This part carries the pull of a robot's spring balancer, up to 22 kN and always in tension, from an eye on a crank pin to a plate behind the springs. Measured from the pin, the eye's flat end lies at 85 mm and the plate's seat, a 40 mm recess, at 603 mm; both neighbours are held on the axis by M20 threads. In between it slides 206 mm at every full stroke through a bronze bush of 40.1 mm bore, 50 mm long, and past a rubber wiper, with the outer stretch bare to mortar dust and splash; yearly need, 1,000 pieces.

Sliding in bronze and past a wiper, in grit, calls for a hard, smooth surface that doesn't rust. Hardened, ground and chromed shafting comes that way in 40 mm, so I saw off 518 mm and leave the outside as it comes, but for the edges of its ends. Turning and grinding my own would cost more and gain nothing.

Left sharp from the saw, the end toward the eye would cut the wiper's lip, which is narrower than the rod, when bush and wiper are slid on over it. So that end has a lead-in chamfer 3 mm long at 20 degrees to the axis, which takes it down to 37.8 mm, and the other end 0.5 mm at 45 degrees, to enter the plate's recess. Both are cut into the hard skin, so they are ground.

Only the skin is hard, so the ends can be tapped in the soft core: M20, 40 mm deep toward the eye and 38 mm toward the plate. The threads are the weakest place: 22,000 / 245 = 90 MPa in the M20. The ring of steel round them sees 22,000 / 942 = 23 MPa. As the load only pulls, buckling doesn't arise and the rod needs no step or collar.

The part in build123d (millimetres):

```python
"""Balancer rod."""

import math
from collections import namedtuple
from build123d import *

Facing = namedtuple("Facing", "way level spots d inner stock spigot", defaults=(0, 3.5, False))
Seat = namedtuple("Seat", "way level spots d depth cored fit lead_in", defaults=(0, False, True))
Drilled = namedtuple("Drilled", "way level spots d depth reamed beyond", defaults=(False, 1))  # beyond: how far the drill goes past the reamer
Tapped = namedtuple("Tapped", "way level spots d depth")
Pocket = namedtuple("Pocket", "way level spots wide high radius depth")
Tenon = namedtuple("Tenon", Pocket._fields)
Groove = namedtuple("Groove", "way level spots d inner depth")


def corners(x, y, centre=(0, 0)):
    return [(centre[0] + a * x, centre[1] + b * y) for a, b in ((1, 1), (-1, 1), (-1, -1), (1, -1))]


PITCH = {3: 0.5, 4: 0.7, 5: 0.8, 6: 1, 8: 1.25, 10: 1.5, 12: 1.75, 16: 2, 20: 2.5, 24: 3}  # ISO 261
LEAD = 0.5
MIDDLE = [(0, 0)]
PISTON_FACE = -615
EYE_SHANK = 85
ROD_D = 40
ROD_END = PISTON_FACE + 12
ROD_LEAD = (1.1, 3)  # the 20 degree lead-in for bush and wiper, at the eye's end: deep, long; ground, as is the other end's chamfer
ROD_JIG = [Tapped("+Z", -EYE_SHANK, MIDDLE, 20, 40), Tapped("-Z", ROD_END, MIDDLE, 20, 38)]


def spacer(bore, outside, *ends):
    return [(outside, z) for z in ends], [(bore, z) for z in ends]


def point(way, level, spot):
    """The place of a spot on the face at that level."""
    values, place = list(spot), "XYZ".index(way[1])
    return Vector(*values[:place], level, *values[place:])


def toward(way):
    return point(way, int(way[0] + "1"), (0, 0))


def on(way, level, spot=(0, 0)):
    """A place on a face, with z pointing out of it."""
    return Plane(point(way, level, spot), x_dir=point(way, 0, (1, 0)), z_dir=toward(way)).location


def outline(points, plane=Plane.XY):
    """A sketch through (x, y) corners; a third number rounds that corner."""
    edges, ends = [], []
    for before, here, after in zip(points[-1:] + points[:-1], points, points[1:] + points[:1]):
        corner = Vector(here[:2])
        a, b = (Vector(before[:2]) - corner).normalized(), (Vector(after[:2]) - corner).normalized()
        radius, half = here[2] if len(here) > 2 else 0, math.radians(a.get_angle(b)) / 2
        back = radius / math.tan(half)
        ends.append((corner + a * back, corner + (a + b).normalized() * (radius / math.sin(half) - radius) if radius else None, corner + b * back))
    for (start, middle, end), (following, _, _) in zip(ends, ends[1:] + ends[:1]):
        if middle is not None:
            edges.append(Edge.make_three_point_arc(start, middle, end))
        if (following - end).length > 1e-6:
            edges.append(Edge.make_line(end, following))
    return plane * Face(Wire(edges))


def rounded(wide, high, radius, centre=(0, 0)):
    return [(x, y, radius) for x, y in corners(wide / 2, high / 2, centre)]


def spin(profile, axis="Z", centre=(0, 0), mode=Mode.ADD):
    """Revolves a half section of (radius, level) about an axis."""
    way = "+" + axis
    origin, radial = point(way, 0, centre), point(way, 0, (0.6, 0.8))
    revolve(outline(profile, Plane(origin, x_dir=radial, z_dir=radial.cross(toward(way)))), Axis(origin, toward(way)), mode=mode)


def turn(outside, inside=(), mode=Mode.ADD):
    """Revolves a turned piece about z, from its outside and its bore as (diameter, z)."""
    inside = inside or [(0, outside[0][1]), (0, outside[-1][1])]
    spin([(d / 2, z) for d, z in [*outside, *reversed(inside)]], mode=mode)


def prism(points, axis, start, end, mode=Mode.ADD, taper=0):
    """Extrudes an outline along an axis, from one level to another."""
    plane = {"X": Plane.YZ.offset(start), "Y": Plane.XZ.offset(-start), "Z": Plane.XY.offset(start)}[axis]
    face, way = outline(points, plane), toward(("+" if end > start else "-") + axis)
    extrude(face if face.normal_at().dot(way) > 0 else -face, abs(end - start), taper=taper, mode=mode)


def disc(d, start, end, spots=MIDDLE, axis="Z", mode=Mode.ADD):
    """Round bosses or plain holes between two levels."""
    with Locations(*[on("+" + axis, (start + end) / 2, spot) for spot in spots]):
        Cylinder(d / 2, abs(end - start), mode=mode)


def tap_drill_depth(cut):
    return cut.depth + 2.5 * PITCH[cut.d]


def removed(cut):
    """What one machined feature takes away, with its face at z = 0."""
    tip = lambda d, depth: [(d / 2, -depth), (0, -depth - d / 2 * math.tan(math.radians(20)))]
    with BuildPart() as tool:
        if isinstance(cut, Pocket):
            prism(rounded(cut.wide, cut.high, cut.radius), "Z", -cut.depth, 1)
        elif isinstance(cut, Tenon):
            prism(rounded(cut.wide + 24, cut.high + 24, cut.radius + 12), "Z", -cut.depth, 1)
            prism(rounded(cut.wide, cut.high, cut.radius), "Z", -cut.depth, 1, Mode.SUBTRACT)
        elif isinstance(cut, Groove):
            turn(*spacer(cut.inner, cut.d, -cut.depth, 1))
        elif isinstance(cut, Facing):
            spin([(cut.inner / 2, 0), (cut.d / 2, 0), (cut.d / 2, cut.stock), (cut.inner / 2, cut.stock)])
        elif isinstance(cut, Seat):
            mouth = [(cut.d / 2 + LEAD, 1), (cut.d / 2 + LEAD, 0), (cut.d / 2, -LEAD)] if cut.fit and cut.lead_in else [(cut.d / 2, 1)]
            spin([(0, 1), *mouth, (cut.d / 2, -cut.depth), (0, -cut.depth)])
        elif isinstance(cut, Drilled):
            step = [(cut.d / 2, -cut.depth)] + [(cut.d / 2 - 0.15, -cut.depth)] * (cut.beyond > 0)
            spin([(0, 1), (cut.d / 2, 1), *([*step, *tip(cut.d - 0.3, cut.depth + cut.beyond)] if cut.reamed else tip(cut.d, cut.depth))])
        else:
            core = cut.d - PITCH[cut.d]
            spin([(0, 1), (cut.d / 2, 1), (cut.d / 2, -cut.depth), (core / 2, -cut.depth), *tip(core, tap_drill_depth(cut))])
    return tool.part


def machine(cuts, frame=Location()):
    """Takes faces, seats and holes off the piece being built."""
    for cut in cuts:
        tool = removed(cut)
        with Locations(*[frame * on(cut.way, cut.level, spot) for spot in cut.spots]):
            add(tool, mode=Mode.SUBTRACT)


with BuildPart() as rod:
    turn([(ROD_D - 2 * LEAD, ROD_END), (ROD_D, ROD_END + LEAD), (ROD_D, -EYE_SHANK - ROD_LEAD[1]), (ROD_D - 2 * ROD_LEAD[0], -EYE_SHANK)])
    machine(ROD_JIG)

result = rod.part
```
